The lower front of a floor-standing test cabinet needs a door that one person lifts 7 mm and draws straight off, to reach the electrics. Heights are from the floor; y 0 is the door's outer face and x 0 its middle. The frame behind has its front at y 1.5, its sides at x ±448.5 and its underside at z 92. Foot plates hang below it from z 82, starting at y 15. Side panels begin at y 26, and the panel above at z 458. Two hooks, 40 wide, will be welded to the inner face at x ±355, z 142, and carry the door. An M4 earth stud will be welded to the same face at x 330, z 400, for the door's own earth lead. Two snap-in pulls need openings 68 × 20 at x ±208, z 341. A trim band, glued on, covers z 432 to 500 and is screwed to the panel above. Thirty a year, for a clean laboratory.

Bends give a light sheet its stiffness here, and laser cutting needs no tool for 30 doors a year. I use 1.5 mm DC01, powder coated after the hooks and the earth stud are welded on, with the stud masked. The bare door weighs about 4 kg.

It is 901 wide outside, so its side returns pass the frame with 0.5 mm on each side. They are 25 deep and end 1 mm before the side panels.

The lift sets the heights. The top edge is at 450 and rises to 457, just under the panel above; it stays plain, as the band covers it. The bottom flange lies at 80.5 to 82. Lifted, it reaches 89, still below the frame. It is only 12 deep, so it passes in front of the foot plates. The side returns start at 84.5, which keeps them clear of the bottom bend.

CAD program (CadQuery, mm):

```python
"""Lower door."""

import cadquery as cq

PROBER_W = 900
SKIN = 1.5
FRAME_SPAN = (92, 860)
FOOT_PLATE_T = 10
DOOR_PLAY = 0.5  # at each side, between its returns and what they pass
RETURN = 25
DOOR_TOP = 450
PULLS = [(-208, 341), (208, 341)]
PULL_W = 68
PULL_H = 20


def front_sheet(span, half=PROBER_W / 2):
    """A front sheet with a return on each side."""
    height = span[1] - span[0]
    radius = 2
    inside = (
        cq.Workplane("XY", origin=(0, SKIN, span[0]))
        .box(2 * (half - SKIN), RETURN, height, centered=(True, False, False))
        .edges("|Z and <Y")
        .fillet(radius)
    )
    return (
        cq.Workplane("XY", origin=(0, 0, span[0]))
        .box(2 * half, RETURN, height, centered=(True, False, False))
        .edges("|Z and <Y")
        .fillet(radius + SKIN)
        .cut(inside)
    )


def bottom_flange(level, width, depth=12, height=10):
    """A bent strip behind the foot of the front sheet."""
    inside = (
        cq.Workplane("XY", origin=(0, SKIN, level + SKIN))
        .box(width, depth, height, centered=(True, False, False))
        .edges("|X and <Y and <Z")
        .fillet(SKIN)
    )
    return (
        cq.Workplane("XY", origin=(0, 0, level))
        .box(width, depth, height, centered=(True, False, False))
        .edges("|X and <Y and <Z")
        .fillet(2 * SKIN)
        .cut(inside)
    )


def make_lower_door():
    """It stands on its hooks, and carries the band, whose three screws hold its top. With those out, it is lifted and drawn straight forward."""
    flange = FRAME_SPAN[0] - FOOT_PLATE_T - SKIN
    pulls = (
        cq.Workplane("XZ")
        .pushPoints(PULLS)
        .rect(PULL_W, PULL_H)
        .extrude(-SKIN)
        .edges("|Y")
        .fillet(1)
    )
    return (
        front_sheet((flange + 4, DOOR_TOP), PROBER_W / 2 + DOOR_PLAY)
        .union(bottom_flange(flange, PROBER_W - 10))
        .cut(pulls)
    )


result = make_lower_door()
```
